When a robot's curved door turns aside, a gap shows between the opening's sill and the compartment, and spills can run into the drive below. This part fills the gap and catches drips. Radii are from the door's axis, heights from the fixed deck. The door's outer face runs at 178 mm radius up to 40 mm height, then leans out to 184 mm at 62 mm. Its carrying ring, out to 175 mm radius, turns with its underside 10 mm up. The sill's inner edge is at about 191.6 mm radius and 48 mm height, and the opening spans some 45 degrees to each side there. A pile strip, 6 mm high and 5 mm thick, must be held against the door. Loads are only a hand or a bag dragged over the sill. 1,000 a year, from tools that open in a straight line.

The part is an arc in section like a J with a cap: a gutter on the deck, a wall outside the door and a ledge out to the sill. ABS moulds it in one piece, drawn straight up.

The wall is 2.5 mm thick with its inner face at about 183 mm radius, 5 mm outside the door's skirt, which is the pile strip's thickness. Its top is at 47.5 mm, just under the sill, and the ledge reaches 191 mm radius, leaving about 0.6 mm.

Drips that pass the pile fall between door and wall into the gutter. Its inner rim, at 166 mm radius, ends 8 mm up, so the turning ring clears it by 2 mm. Small walls close its ends.

The arc spans 54 degrees to each side, past the opening's edges, and there two feet take M4 screws into the deck. The steps at the ledge's ends lean 3 degrees, so the mould's halves part there without a side core.

The model, in CadQuery:

```python
"""Door track. Fills the gap between the frame's sill and the door, and carries the outer pile strip; the gutter at its foot catches drips.

z runs up the door's axis (the drum axis) from the ground; the deck's top is at z = 396. The door faces -y, and bearings are counted from there toward +x."""

import math
import cadquery as cq

CLEAR = {3: 3.4, 4: 4.5, 5: 5.5, 6: 6.6}  # ISO 273 medium


def polar(radius, bearing):
    return radius * math.sin(math.radians(bearing)), -radius * math.cos(math.radians(bearing))


inside_r = 1.2
shut_off = 3
frame_t = 4
deck_z = 392
deck_top = deck_z + frame_t
sill_z = 444
frame_drum_r = 187
frame_drum_flare = 5
door_skirt_r = 178
race_height = 10
ring_z = deck_top + race_height
track_r, track_top, track_wall, track_half, track_cap_half = door_skirt_r + 5.2, sill_z - 0.5, 2.5, 54, 47
track_cap_r = frame_drum_r + frame_drum_flare - 1
gutter_r = 166
gutter_top = ring_z - 2
track_screws = [polar(197, b) for b in (-51, 51)]


def section_face(points):
    """A polygon; a third number at a corner is the radius that rounds it."""
    outline = cq.Sketch().polygon([point[:2] for point in points + points[:1]])
    for x, y, radius in (point for point in points if len(point) == 3):
        outline = outline.reset().vertices(cq.selectors.NearestToPointSelector((x, y, 0))).fillet(radius)
    return outline.reset()


def sector(points, half, about=0):
    """A profile of (radius, z) turned about the drum axis, half degrees to each side of a bearing."""
    return (
        cq.Workplane("XZ")
        .placeSketch(section_face(points))
        .revolve(2 * half, (0, 0, 0), (0, 1, 0))
        .rotate((0, 0, 0), (0, 0, 1), about - half - 90)
    )


def track_step(way):
    """The leaning plane under each end of the track's cap, where the draft of its wall turns round."""
    turn = cq.Location((0, 0, track_top - track_wall), (0, 0, 1), way * track_cap_half)
    lean = cq.Location((0, 0, 0), (0, 1, 0), way * (90 - shut_off))
    return cq.Plane(turn * lean)


foot_r, floor, under = track_r - 0.7, deck_top + track_wall, track_top - track_wall
door_track = sector([(gutter_r, deck_top), (foot_r + track_wall, deck_top), (track_r + track_wall, under), (track_r + track_wall - 0.1, track_top), (track_r, track_top), (foot_r, floor, inside_r),
                     (gutter_r + 2.1, floor, inside_r), (gutter_r + 2, gutter_top), (gutter_r + 0.15, gutter_top)], track_half)
door_track = door_track.union(
    sector([(track_r + 1, deck_top), (foot_r + track_wall, deck_top), (track_r + track_wall, under, inside_r), (track_cap_r, under), (track_cap_r - 0.05, track_top), (track_r + 1, track_top)], track_cap_half))

for way in (-1, 1):
    end = sector([(track_r + 0.5, deck_top), (track_r + track_wall + 0.5, deck_top), (track_r + track_wall, under), (track_r + 0.5, under)], (track_half - track_cap_half) / 2, way * (track_half + track_cap_half) / 2)
    beyond_step = cq.Workplane(track_step(way)).rect(400, 400).extrude(40)
    door_track = door_track.union(end.intersect(beyond_step))

for way in (-1, 1):
    gutter_end = (
        cq.Workplane("XY", origin=(0, -(gutter_r + track_r + 1.5) / 2, floor))
        .rect(2, track_r - gutter_r - 0.5)
        .extrude(gutter_top - floor - 0.3, taper=1)
        .rotate((0, 0, 0), (0, 0, 1), way * (track_half - 1))
    )
    door_track = door_track.union(gutter_end)

for x, y in track_screws:
    tab = (
        cq.Workplane(cq.Plane(origin=(x, y, deck_top), xDir=(-y, x, 0), normal=(0, 0, 1)))
        .moveTo(0, 3.5)
        .rect(14, 20)
        .extrude(track_wall)
        .edges("|Z")
        .fillet(1)
        .moveTo(0, 0)
        .circle(CLEAR[4] / 2)
        .cutBlind(track_wall)
    )
    door_track = door_track.union(tab)

result = door_track
```
